Design the link between a submersible's tilting cross shaft and the clamp that holds a thruster, one at each end of the shaft. Four a year.

Datum: the shaft's axis, and its end face.
- Shaft: stainless, 60 mm, with four tapped M10 holes on a 19 mm radius, at 45 degrees to the upright.
- Clamp: its neck, 80 mm wide and 50 mm high, ends 20 mm outboard of the shaft's end. The neck spans 80 to 130 mm above the axis. Two M12 bolts enter it from inboard at 105 mm height, 22 mm each side, each through a 28 mm release sleeve that seats on the link.
- Thruster's centreline: 215 mm outboard of the shaft's end.

The thruster pushes with about 1 kN either way along its upright axis. If it is fouled, the shaft can twist the link with 800 N m. Sea water.

Shaft end and neck lie in parallel planes 20 mm apart, so a flat plate 20 mm thick joins them. I cut it by laser from 6061-T6 aluminium, light on the end of a long shaft, and drill the holes afterwards.

The thrust acts 205 mm from the plate's middle and bends it with 205 N m. Across the shaft's bolt holes, 68 mm of metal remains: 205,000 / (68 x 20² / 6) = 45 MPa. The 800 N m twist adds 32 MPa in the plate's own plane. Together that is 77 MPa, under a third of yield.

The twist also puts 800 / 0.019 / 4 = 10.5 kN on each M10, which bears on the plate with 53 MPa.

The plate is 90 mm wide, a little more than the neck. It runs from 45 mm below the axis to 130 mm above, level with the neck's top. Corners are rounded to 20 mm. Holes are 11 and 13.5 mm.

Left bare, the plate would corrode fast in sea water against the stainless shaft, and first round the bolt holes that carry the load. So I have the drilled plate anodised 25 µm thick all over, holes included, and then painted, except where shaft, neck, sleeves and bolt heads press on it: paint would creep there and slacken the bolts. When it is fitted, those seats and the bolts' shanks are bedded in a sealing compound that never sets. One that cures would glue the neck to the plate, and a fouled thruster must come away once the sleeves have parted its bolts.

The model, in build123d:

```python
"""Tilt bracket, drawn lying flat: y runs up from the shaft's axis, z outboard from the shaft's end face."""

import math
from build123d import *

SIDES = (-1, 1)  # of the plate's upright centreline
UP = (0, 0, 1)
CLEAR = {3: 3.4, 4: 4.5, 5: 5.5, 6: 6.6, 8: 9, 10: 11, 12: 13.5, 16: 17.5, 20: 22}  # ISO 273 clearance holes
CLAMP_Z = 80
CLAMP_H = 50
BRACKET_T = 20
BRACKET_BOLT_R = 19
NECK_BOLT_X = 22


def polar(r, angle):
    return r * math.cos(math.radians(angle)), r * math.sin(math.radians(angle))


def spot(x, y, z, way=UP):
    """The place of a hole or screw, whose mouth or head looks that way."""
    return Plane((x, y, z), z_dir=way).location


HANGING = (Align.CENTER, Align.CENTER, Align.MAX)


def bore(spots, d, depth):
    with Locations(*spots):
        Cylinder(d / 2, depth, align=HANGING, mode=Mode.SUBTRACT)


BRACKET_BOLTS = [polar(BRACKET_BOLT_R, a) for a in (45, 135, 225, 315)]

# Once drilled: anodised 25 microns all over, then painted except under shaft, neck, sleeves and bolt heads
with BuildPart() as part:
    with BuildSketch():
        with Locations((0, (CLAMP_Z + CLAMP_H - 45) / 2)):
            RectangleRounded(90, CLAMP_Z + CLAMP_H + 45, 20)
    extrude(amount=BRACKET_T)
    bore([spot(x, y, BRACKET_T) for x, y in BRACKET_BOLTS], CLEAR[10], BRACKET_T)
    bore([spot(s * NECK_BOLT_X, CLAMP_Z + CLAMP_H / 2, BRACKET_T) for s in SIDES], CLEAR[12], BRACKET_T)

result = part.part
```
